Please design the holder that hangs a servo motor beside a robot's carriage table, for 300 robots a year, one in each.

Take the motor's axis and mounting face as datum. The motor stands on top: 60 mm square, pilot 50 × 3, four M5 screws on a 70 circle. Its shaft points down. The pulley's upper flange begins 6 mm below the mounting face, and a belt runs inward below that.

The table's underside is 24 mm above the mounting face and ends 32 mm from the motor's axis. It has M5 threads at 39.3 and 52.3 mm inward, 15 mm to each side. The driven gear's body comes within 67 mm of the motor's axis.

The motor must shift 1.5 mm each way to tension the belt. Belt pull is 80 N at peak, centred 13 mm below the face. The motor weighs 1.2 kg, and 4.6 times as much at the lift's peak.

The pulley leaves only 6 mm under the motor's face, while the table is 24 mm above it. That asks for a thin plate with a tall foot, milled in one piece from 6061-T6.

The plate is 5 mm thick, which clears the pulley by 1 mm and gives the M5 motor screws a full diameter of thread. The belt's 80 N, 13 mm below the face, and the motor's weight at the lift's peak together bend it to about 13 MPa at the motor's screws. A 50 mm bore centres the motor.

The foot is 29 mm high and rises to the table. It starts 31 mm from the axis, 1 mm off the motor's flange, and ends at 60.3 mm, clear of the gear. Four slots run through its whole height for long M5 screws from below. They give 3 mm of travel in line with the belt, so one set of screws both fixes the holder and locks the tension.

The model, in build123d:

```python
"""Turn motor plate. About the motor's axis, with the table toward -x; its slots tighten the belt.
z = 0 is the plate's underside; the motor's mounting face is at z = 5."""

import math
from build123d import *

CLEAR = {2: 2.4, 3: 3.4, 4: 4.5, 5: 5.5, 6: 6.6}
EDGE = 0.5


def polar(r, angle, centre=(0, 0)):
    return centre[0] + r * math.cos(math.radians(angle)), centre[1] + r * math.sin(math.radians(angle))


def ring(pcd, count, start=0):
    return [polar(pcd / 2, start + 360 * k / count) for k in range(count)]


SLOT_TRAVEL = 3
MOTOR = {60: dict(pilot=50, pilot_h=3, pcd=70, screw=5, flange=6, shaft=14, shaft_l=30),  # 200 and 400 W servo flange
         40: dict(pilot=30, pilot_h=2.5, pcd=46, screw=4, flange=5, shaft=8, shaft_l=25)}  # 150 and 250 W servo flange
TURN_CENTRES = 112.3
TURN_PLATE_T = 5
TURN_DROP = 24
TURN_SLOTS = [(u, v) for u in (60, 73) for v in (-15, 15)]
X, Y, Z = (1, 0, 0), (0, 1, 0), (0, 0, 1)
HIGH = (Align.CENTER, Align.CENTER, Align.MAX)


def facing(way, points):
    """Places on a face that looks that way."""
    return [Plane(origin=p, x_dir=X if abs(way[0]) < 0.5 else Y, z_dir=way).location for p in points]


def level(points, z, way=Z):
    return facing(way, [(x, y, z) for x, y in points])


def moved(points, by, angle=0):
    return [polar(y, angle + 90, polar(x, angle, by)) for x, y in points]


def bore(places, d, depth):
    with Locations(*places):
        Hole(d / 2, depth)


def seat(places, d, depth):
    """A fitting bore with its lead-in."""
    with Locations(*places):
        Hole(d / 2, depth)
        Cone(d / 2, d / 2 + EDGE, EDGE, align=HIGH, mode=Mode.SUBTRACT)


def block(xs, ys, zs, mode=Mode.ADD):
    with Locations((sum(xs) / 2, sum(ys) / 2, sum(zs) / 2)):
        Box(abs(xs[1] - xs[0]), abs(ys[1] - ys[0]), abs(zs[1] - zs[0]), mode=mode)


def shape(corners, plane=Plane.XY):
    """A sketch through corners (u, v) or (u, v, radius)."""
    area = sum(a[0] * b[1] - b[0] * a[1] for a, b in zip(corners, corners[1:] + corners[:1]))
    with BuildSketch(plane) as sketch:
        Polygon(*[c[:2] for c in (corners if area > 0 else corners[::-1])], align=None)
        for u, v, radius in [c for c in corners if len(c) > 2]:
            fillet(sketch.vertices().sort_by_distance((u, v, 0))[0], radius)
    return sketch.sketch


def both_sides(half):
    """Corners at +v, completed by their mirror image."""
    return half + [(c[0], -c[1], *c[2:]) for c in half[::-1]]


def slots(points, m, long=SLOT_TRAVEL):
    with BuildSketch() as sketch:
        with Locations(*points):
            SlotCenterToCenter(long, CLEAR[m])
    return sketch.sketch


motor = MOTOR[60]
with BuildPart() as plate:
    extrude(shape(both_sides([(52 - TURN_CENTRES, 30, 4), (30, 30, 6)])), TURN_PLATE_T + TURN_DROP)
    block((-31, 31), (-31, 31), (TURN_PLATE_T, TURN_PLATE_T + TURN_DROP), Mode.SUBTRACT)
    seat(level([(0, 0)], TURN_PLATE_T), motor["pilot"], TURN_PLATE_T)
    bore(level(ring(motor["pcd"], 4, 45), TURN_PLATE_T), 5, TURN_PLATE_T)
    extrude(slots(moved(TURN_SLOTS, (-TURN_CENTRES, 0)), 5), TURN_PLATE_T + TURN_DROP, mode=Mode.SUBTRACT)

result = plate.part
```
